An outdoor generator set stands on a double-walled fuel tank. This part is the bottom of the outer basin, which catches the fuel if the inner tank leaks. Sizes run from the tank's rear face (x) and its centreline (y).

- Close the basin between end walls at x 6 and 7,024 mm and side walls at y ±1,169 mm, and stay tight to diesel.
- Rest on seven cross tubes, 25 mm square, at x 600 to 6,600 mm in steps of 1,000 mm. The inner tank bears on the same lines from above.
- Hold leaked fuel up to 580 mm deep (0.845 kg/L) without touching the concrete 25 mm below.
- Carry and seal an upright cable well, 400 x 300 mm outside with 8 mm walls, centred at x 2,130, y 560 mm. Its foot can be reached only from inside the well.
- Let a group of conduits, 330 x 240 mm overall, rise through the well.
- 300 a year.

The floor has to stay tight under leaked fuel while it is held from below only along seven lines. The inner tank's weight passes straight through it from spacer to cross tube, so the leak is what bends it.

Fuel 580 mm deep presses with 845 x 9.81 x 0.58 = 4.8 kPa. Over the 975 mm between tubes that gives 0.0048 x 975² / 12 = 380 N mm per mm of width, and 6 x 380 / 5² = 91 MPa in 5 mm plate. In 3 mm plate it would be 253 MPa, above the 235 MPa yield of S235. I therefore take 5 mm S235, cut flat to 7,018 x 2,338 mm and welded to the walls.

The only opening is 368 x 268 mm. It leaves a ledge 8 mm wide inside the well's walls, where the sealing weld can be laid from within. The conduits still have 19 mm free at each end and 14 mm at each side.

CAD program (CadQuery, mm):

```python
"""Basin floor."""

import cadquery as cq

TANK_L = 7030
TANK_T = 6
WEB_Y = 1169
BASIN_T = 5
WELL_AT, WELL_SIZE, WELL_T, WELL_R = (2130, 560), (400, 300), 8, 20  # cable entry from below

well = (
    cq.Workplane("XY")
    .center(*WELL_AT)
    .rect(*[v - 4 * WELL_T for v in WELL_SIZE])
    .extrude(BASIN_T)
    .edges("|Z")
    .fillet(WELL_R)
)

floor = (
    cq.Workplane("XY", origin=(TANK_T, 0, 0))
    .box(TANK_L - 2 * TANK_T, 2 * WEB_Y, BASIN_T, centered=(False, True, False))
    .cut(well)
)

result = floor
```
